Overload sensing for a 30 A breaker pole: a part that carries the pole's current, warms up and pulls a latch. At 40.5 A, about 80 K warmer, it must trip. The latch needs 1.2 mm of pull, and flexing takes up to 0.2 more.

Y is height above the breaker's seat, X runs from the part's rear face along the pull, and Z from its middle, in mm. A copper strap holds the rear face from Y 52 to 55.5. The latch's hook, 5 wide, bears on the same face just above Y 12.2.

A U-shaped magnet rides on it from Y 24.5 to 40.5. Its legs are 9.2 apart and its back is at X 0.7; it must not stiffen your part. A braid comes down to X 3, Y 21.3, against a surface at Z 7.

Faults let through an estimated 220 kA²s. We need 432,000 a year, 36 per panelboard.

The strip must bend about 1.4 mm at 80 K. A bimetal of 19e-6 per kelvin, 1.2 mm thick and free over 39.8 mm, gives 19e-6 x 80 x 39.8² / 1.2 = 2.0 mm. It will be somewhat less, as the end below the braid carries no current.

It is 8.6 mm wide, which leaves 0.3 mm to each leg of the magnet. At 0.45 ohm mm²/m, the 30.7 mm between braid and strap have 1.3 milliohm, or 2.2 W at 40.5 A. By estimate 380 kA²s would heat it to 450 °C, well above what a fault lets through; that has to be tested.

The magnet is welded to one embossed dimple, 0.7 mm high. It touches nowhere else, so the strip bends freely.

A flag 5 mm high stands out to Z 7 and turns back along X. There the braid arrives square to the travel. A progressive die forms both features; nickel protects the steel.

CAD program (CadQuery, mm):

```python
"""Bimetal. Here x = 0 is the front face; the rear face, from which the brief measures X, is at x = 1.2."""

import cadquery as cq

BIMETAL_T = 1.2
BIMETAL_TIP = 12.2
BIMETAL_ROOT = (52, 55.5)
FLAG_Y = 21.3
FLAG_Z = 7
BIMETAL_W = {30: 8.6, 20: 8}  # by the pole's amps
MAGNET_Y = (24.5, 40.5)
DIMPLE_D = 3.2
DIMPLE_H = 0.7


def dimple(x):
    """A 45 degree cone that narrows toward +x."""
    return cq.Workplane(obj=cq.Solid.makeCone(
        DIMPLE_D / 2, DIMPLE_D / 2 - DIMPLE_H, DIMPLE_H,
        pnt=cq.Vector(x, MAGNET_Y[1] - 3.5, 0), dir=cq.Vector(1, 0, 0),
    ))


amps = 30

blade = (
    cq.Workplane("XY", origin=(0, BIMETAL_TIP, 0))
    .box(BIMETAL_T, BIMETAL_ROOT[1] - BIMETAL_TIP, BIMETAL_W[amps], centered=(False, False, True))
    .edges("|X")
    .fillet(0.5)
)

flag = (
    cq.Workplane("XZ", origin=(0, FLAG_Y, 0))
    .moveTo(0, 0)
    .lineTo(0, FLAG_Z - 2 * BIMETAL_T)
    .tangentArcPoint((2 * BIMETAL_T, FLAG_Z), relative=False)
    .lineTo(7, FLAG_Z)
    .lineTo(7, FLAG_Z - BIMETAL_T)
    .lineTo(2 * BIMETAL_T, FLAG_Z - BIMETAL_T)
    .tangentArcPoint((BIMETAL_T, FLAG_Z - 2 * BIMETAL_T), relative=False)
    .lineTo(BIMETAL_T, 0)
    .close()
    .extrude(2.5, both=True)
)

bimetal = blade.union(flag).union(dimple(BIMETAL_T)).cut(dimple(0))

result = bimetal
```
